- Job: one of four rails across the open load deck of a tracked robot base. Customers bolt equipment to it with M6 bolts, from above or below.
- Datum: the rail's middle. The deck's side rails, 40 wide and 20 high, have their inner faces 360 mm to each side; tops are flush.
- Two of the four rails rest on posts 40 mm square, centred 185 mm to each side.
- On one rail a 32 mm open mast stands at the middle. Under each end rail hangs a plate 60 wide, centred 54 from the middle.
- Load: 1,500 N at the middle, between the posts.
- Fixing points at most 150 mm apart, except at the mast.
- Outdoors, in rain and mud. 800 a year.

The rail must span 370 mm between posts, match side rails 20 mm high and offer many bolt places. I saw it from 40 x 20 x 2 S355 box tube, 720 long, to fit between the side rails.

Seven 8 mm holes go through both walls at a pitch of 108. M6 bolts have 2 mm of play in them, and rain drains out. The pitch puts the hanging plate midway between two holes, and the hole at 216 clears the post's edge by 7 mm. The middle hole also drains the mast.

That hole is the weakest section as well: 1,500 x 370 / 4 = 139 N m gives about 125 MPa, roughly a third of the yield. The holes are drilled in a jig, so that all rails match.

CAD program (CadQuery, mm):

```python
"""Deck cross rail."""

import cadquery as cq


def row(count, pitch):
    return [(i - (count - 1) / 2) * pitch for i in range(count)]


TUBE_W = 40
TUBE_H = 20
TUBE_WALL = 2
DECK_W = 800
DECK_HOLE = 8
CROSS_HOLES, CROSS_PITCH = 7, 108
CROSS_L = DECK_W - 2 * TUBE_W


def box_tube(length, w=TUBE_W, h=TUBE_H, wall=TUBE_WALL, through=()):
    """Box tube along X. Holes: through (x, d) from top to bottom, so that rain drains."""
    bore = (
        cq.Workplane("YZ")
        .rect(w - 2 * wall, h - 2 * wall)
        .extrude(length / 2, both=True)
        .edges("|X")
        .fillet(1)
    )
    tube = (
        cq.Workplane("YZ")
        .rect(w, h)
        .extrude(length / 2, both=True)
        .edges("|X")
        .fillet(wall + 1)
        .cut(bore)
    )
    for x, d in through:
        tube = tube.cut(cq.Workplane("XY").center(x, 0).circle(d / 2).extrude(h / 2, both=True))
    return tube


result = box_tube(CROSS_L, through=[(x, DECK_HOLE) for x in row(CROSS_HOLES, CROSS_PITCH)])
```
